The rotor of a 200-step motor has six toothed steel cores, each 11 mm long, in pairs with a ring magnet between them. I need the sheet they are stacked from: 396,000 a year, so one tool should serve all six cores.

Every core has 50 teeth. The two cores beside a magnet must stand half a tooth pitch, 3.6°, apart. All sit on one shaft, 9.97 mm in diameter, with a single straight keyway 3 mm wide whose floor is at radius 4.1 mm. The stator's bore is 30 mm, and the radial air gap is to be 0.1 mm. Stator teeth are 0.8 mm wide. At 3,000 rpm the flux in a tooth pulsates at 2,500 Hz. The stack is bonded while a comb holds the teeth in line, and its outside is ground afterwards.

One sheet can make both kinds of core if turning it over shifts the teeth by half a pitch. So the teeth stand a quarter pitch, 1.8°, off the key tab; flipped, they stand 1.8° off on the other side. One progressive die and one keyway then do for all six cores.

The sheet is M400-50A, 0.5 mm thick, to limit eddy currents at 2,500 Hz. Its varnish bonds the stack. Twenty-two sheets make 11 mm.

The outside is blanked at 30.0 mm and ground to 29.8 mm, which leaves the 0.1 mm gap. A sheet blanked at 29.8 mm would give the grinder no stock, and whatever it took off would widen the gap; this one gives it 0.1 mm a side. The bottoms of the tooth gaps lie at radius 14 mm; the sizes below are those after grinding. Tooth gaps are 1.1 mm wide and 0.9 mm deep, with round bottoms. The teeth come out 0.77 mm wide, close to the stator's. The gaps are punched before the outline is blanked.

The bore is 10 mm. The tab is 2.96 mm wide and stops 0.1 mm above the keyway's floor, so the bore centres the sheet and the tab only clocks it. With its play it does so to within half a degree; the comb lines up the teeth.

The part in FreeCAD (millimetres):

```python
"""Rotor lamination. The teeth stand a quarter pitch off the key tab, so a lamination that is turned over is half a pitch on: the south core."""

import FreeCAD as App
import Part
from FreeCAD import Vector

FIT = 0.04
SHEET = 0.5
AIR_GAP = 0.1
BORE_D = 30
ROTOR_D = BORE_D - 2 * AIR_GAP  # after grinding
GRIND_STOCK = 0.1  # a side, ground off the bonded stack
BLANK_D = ROTOR_D + 2 * GRIND_STOCK
ROTOR_TEETH = 50
TOOTH_PITCH = 360 / ROTOR_TEETH
TOOTH_GAP, TOOTH_DEPTH = 1.1, 0.9
CORE_BORE = 10
KEY_W, KEY_DEPTH = 3, 0.9


def ring(d, bore):
    return Part.makeCylinder(d / 2, SHEET).cut(Part.makeCylinder(bore / 2, SHEET))


def tooth_gaps(bottom_r, angles):
    """Round-bottomed gaps that open outward."""
    r = TOOTH_GAP / 2
    p1 = Vector(bottom_r + 2 * TOOTH_DEPTH, -r, 0)
    p2 = Vector(bottom_r + r, -r, 0)
    p3 = Vector(bottom_r + r, r, 0)
    p4 = Vector(bottom_r + 2 * TOOTH_DEPTH, r, 0)
    outline = Part.Wire([
        Part.LineSegment(p1, p2).toShape(),
        Part.Arc(p2, Vector(bottom_r, 0, 0), p3).toShape(),
        Part.LineSegment(p3, p4).toShape(),
        Part.LineSegment(p4, p1).toShape(),
    ])
    gap = Part.Face(outline).extrude(Vector(0, 0, SHEET))
    return [gap.rotated(Vector(0, 0, 0), Vector(0, 0, 1), a) for a in angles]


ROTOR_GAP_ANGLES = [(k + 0.25) * TOOTH_PITCH for k in range(ROTOR_TEETH)]
TAB_W, TAB_R = KEY_W - FIT, CORE_BORE / 2 - KEY_DEPTH + 0.1

tab = Part.makeBox(TAB_W, TAB_W, SHEET, Vector(TAB_R, -TAB_W / 2, 0))
tab = tab.makeFillet(SHEET / 2, [e for e in tab.Edges if e.BoundBox.ZLength > SHEET / 2])

lamination = ring(BLANK_D, CORE_BORE).fuse(tab).removeSplitter()
lamination = lamination.cut(tooth_gaps(ROTOR_D / 2 - TOOTH_DEPTH, ROTOR_GAP_ANGLES))

result = lamination
Part.show(result)
```
